Piston for a double-acting cylinder: 100 mm honed bore, 350 bar on either side, 275 kN pushing and 166 kN pulling.

Datum is the shoulder of the 63 mm rod; distances run toward the closed end.
- 0 to 17 mm: a 39.9 mm land on the rod, with its own O-ring.
- 21 to 57 mm: thread M36 x 2.
- 61 mm: centre of a 4.8 mm oil port in the barrel's wall, rod fully in.
- 63 mm: the end stop, rod fully in. The port must stay open even if the piston touches the stop.

Bought seals: one 100 x 85 x 12.5 mm piston seal and two guide tapes, 12 mm wide and 1.5 mm thick. The piston is tightened with a pin spanner and must never unscrew. 150 a year.

The piston screws onto the rod against its shoulder. It is turned from C45. Within the 40 mm land, up to its O-ring, the oil pushes on the rod itself, so the push through that shoulder is 35 × (7,854 − 1,257) = 231 kN on about 1,530 mm². That is 151 MPa, which leaves C45 room for the tightening force.

It is 58 mm long, just covering the rod's end. A 40 mm counterbore, 18 mm deep, takes the land; the M36 x 2 thread fills the rest.

The body is 99.4 mm, so only the seal and the guide tapes touch the barrel. The tapes sit in 97 mm grooves near both ends, with the seal between them. Grooves, land and thread are cut in one chucking, to run true.

A 5 mm chamfer on the nose keeps the oil port open at the stop. Two 10 mm holes in that face take the spanner. An M8 set screw locks the thread; its hole opens into a tape groove, where the tape covers it.

The model, in FreeCAD:

```python
"""Piston. z runs from its nose, at the closed end, toward the rod; the rod's shoulder, the brief's datum, is at z = 58."""

import FreeCAD as App
import Part
from FreeCAD import Vector

LEAD_IN = 1
BARREL_D = 125
SPANNER_D = 10
SPANNER_DEEP = 12
PISTON_SPANNER_PCD = 72
PISTON_D, PISTON_L, PISTON_NOSE = 99.4, 58, 5        # the nose keeps the cap port open at the end of the stroke
PISTON_SEAL_GROOVE, PISTON_BAND_GROOVES = (85, 25, 12.5), [(97, 8, 12), (97, 42, 12)]
SET_SCREW_D = 8
SET_SCREW_AT = 14
SET_SCREW_BEARING = 90
ROD_THREAD = 36
ROD_LAND_D = 40
ROD_LAND_L = 17


def half_section(points):
    """A turned piece's section, (diameter, z), ready to revolve about z."""
    corners = [Vector(d / 2, 0, z) for d, z in points]
    return Part.Face(Part.makePolygon(corners + corners[:1]))


def groove(d0, d1, at, width):
    return half_section([(d0, at), (d1, at), (d1, at + width), (d0, at + width)])


land_end = PISTON_L - ROD_LAND_L - LEAD_IN
section = half_section([
    (ROD_THREAD, 0),
    (PISTON_D - 2 * PISTON_NOSE, 0),
    (PISTON_D, PISTON_NOSE),
    (PISTON_D, PISTON_L - LEAD_IN),
    (PISTON_D - 2 * LEAD_IN, PISTON_L),
    (ROD_LAND_D + 2 * LEAD_IN, PISTON_L),
    (ROD_LAND_D, PISTON_L - LEAD_IN),
    (ROD_LAND_D, land_end),
    (ROD_THREAD, land_end),
])
piston = section.revolve(Vector(0, 0, 0), Vector(0, 0, 1), 360)

for d, at, width in (PISTON_SEAL_GROOVE, *PISTON_BAND_GROOVES):
    piston = piston.cut(groove(d, BARREL_D, at, width).revolve(Vector(0, 0, 0), Vector(0, 0, 1), 360))

for x in (PISTON_SPANNER_PCD / 2, -PISTON_SPANNER_PCD / 2):
    piston = piston.cut(Part.makeCylinder(SPANNER_D / 2, SPANNER_DEEP, Vector(x, 0, 0)))

outward = App.Rotation(Vector(0, 0, 1), SET_SCREW_BEARING).multVec(Vector(1, 0, 0))
piston = piston.cut(Part.makeCylinder(SET_SCREW_D / 2, PISTON_D, Vector(0, 0, SET_SCREW_AT), outward))

result = piston
Part.show(result)
```
